A circuit breaker's terminal clamps its wire behind a fixed copper plate, and this part does the squeezing. Measure from the plate's front face. The plate is 1.2 mm thick and 7.6 mm wide.

An M5 x 0.8 screw bears square on the plate's middle. It turns in place, with its head 13 mm in front, and draws your part forward. Open, there must be 7.4 mm behind the plate for copper wire up to 25 mm² or a 4 x 1.5 mm comb pin, entering through a mouth 8 mm wide. Closed, the part meets the plate. Tightening to 3 N m gives 3 / (0.2 x 0.005) = 3,000 N.

It slides in a pocket 13.6 mm wide and 9.4 mm high, measured along the wire. A plastic shutter lies against its back and grips both sides with barbs 1.6 mm square and 0.6 mm long, centred 6.5 mm ahead of the back. The pocket's 13.6 mm is between guide ribs; the shutter's arms run between these, where the pocket is 15.4 mm wide.

Indoor use, -5 to 40 °C. Plan for 4 million a year.

A closed loop round plate and wire turns the screw's thrust into a squeeze. I fold it from one steel strip, 2 mm thick and 9 mm wide, which suits 4 million a year.

Inside it is 9.4 mm wide, clear of the plate and the 8 mm mouth. It is 9.1 mm deep: 7.4 for the wire, 1.2 for the plate and 0.5 of play. The outside width of 13.4 mm leaves 0.1 mm a side, so the pocket stops it turning.

The strip's ends overlap at the front and are tapped together. One layer would give 2.5 turns of M5 thread; two give five, and the screw ties the loop shut. Fully drawn up, the front stays 1 mm short of the screw's head. Holes of 2.4 mm in the sides take the shutter's barbs.

The floor is the weak spot. As a fixed beam it sees 3,000 x 11.4 / 8 / 6 = 710 MPa, 2.5 times soft DC01's yield of at most 280 MPa. In plain DC01 it would bend for good before 3 N m is reached. The sides are the same strip and bend too, so under a thin wire the floor's middle sees half as much again, about 3,000 x 11.4 x 3 / 16 = 6,400 N mm. So I have the cage case hardened 0.3 mm deep, to 550 HV or more, once it is folded and tapped. The soft core then carries about 1,200 N mm and the skin 5,200, on a section modulus of 9 x (2³ - 1.4³) / 12 = 3.94 mm³. That is 1,320 MPa, where such a skin breaks at about 1,800. The cage is then zinc plated and baked against hydrogen cracking. Its strength must still be tested.

The model, in OpenSCAD:

```openscad
// Cage. X points forward, Z along the wire.
// The origin is the start of the strip's middle line, 1.5 ahead of the plate's front face and 3.7 beside the screw's axis.
// In the points below, the plate's front face is at X = JAW and the screw's axis at Y = 0.

$fn = 96;

SCREW_D = 5;
JAW = 24;
OPENING = 7.4;
CAGE_T = 2;  // DC01, case hardened 0.3 deep once folded and tapped
CAGE_W = 13.4;
CAGE_L = 9;
CAGE_R = 1;
CAGE_LAP = 3.7;  // how far the inner layer runs past the screw's axis
CLIP_AT = 6.5;
CLIP_HOLE = 2.4;
STRIP_T = 1.2;
CAGE_BACK = JAW - STRIP_T - OPENING - CAGE_T;
CAGE_SIDE = (CAGE_W - CAGE_T) / 2;
CAGE_X = [CAGE_BACK + CAGE_T / 2, JAW + 0.5 + CAGE_T / 2, JAW + 0.55 + 1.5 * CAGE_T];  // floor, inner and outer layer
CAGE = [
    [CAGE_X[1], CAGE_LAP],
    [CAGE_X[1], -CAGE_SIDE],
    [CAGE_X[0], -CAGE_SIDE],
    [CAGE_X[0], CAGE_SIDE],
    [CAGE_X[2], CAGE_SIDE],
    [CAGE_X[2], -CAGE_SIDE]
];
eps = 0.01;

function unit(v) = v / norm(v);
function left(v) = [-v.y, v.x];

// The arc about the corner p between directions a and b, moved to the left by d; r is the middle line's radius.
function bend(p, a, b, r, d) =
    let (
        angle = acos(a * b),
        turn = sign(cross(a, b)),
        centre = p + (b - a) * r / sin(angle),
        start = atan2(a.y, a.x),
        steps = ceil($fn * angle / 360)
    )
    [for (k = [0 : steps])
        let (h = start + turn * angle * k / steps)
        centre + (d - turn * r) * [-sin(h), cos(h)]];

// The line along the points with rounded corners, moved to the left by d.
function side(points, r, d) =
    let (n = len(points) - 1)
    concat(
        [points[0] + d * left(unit(points[1] - points[0]))],
        [for (i = [1 : n - 1])
            each bend(points[i], unit(points[i] - points[i - 1]), unit(points[i + 1] - points[i]), r, d)],
        [points[n] + d * left(unit(points[n] - points[n - 1]))]
    );

// A face of even thickness t along the points, with inside radius r at the corners.
module band(points, t, r) {
    one = side(points, r + t / 2, t / 2);
    other = side(points, r + t / 2, -t / 2);
    polygon(concat(one, [for (i = [len(other) - 1 : -1 : 0]) other[i]]));
}

// A bent strip, about the start of its middle line.
module strip(line, t, width, r) {
    linear_extrude(width, center = true)
        band([for (point = line) point - line[0]], t, r);
}

difference() {
    strip(CAGE, CAGE_T, CAGE_L, CAGE_R);
    translate([CAGE_T / 2, -CAGE_LAP, 0])  // M5 through both layers
        rotate([0, 90, 0])
            cylinder(d = SCREW_D, h = 3 * CAGE_T, center = true);
    translate([CAGE_BACK + CLIP_AT - CAGE_X[1], -CAGE_LAP, 0])  // for the shutter's barbs
        rotate([90, 0, 0])
            cylinder(d = CLIP_HOLE, h = CAGE_W + 2 * eps, center = true);
}
```
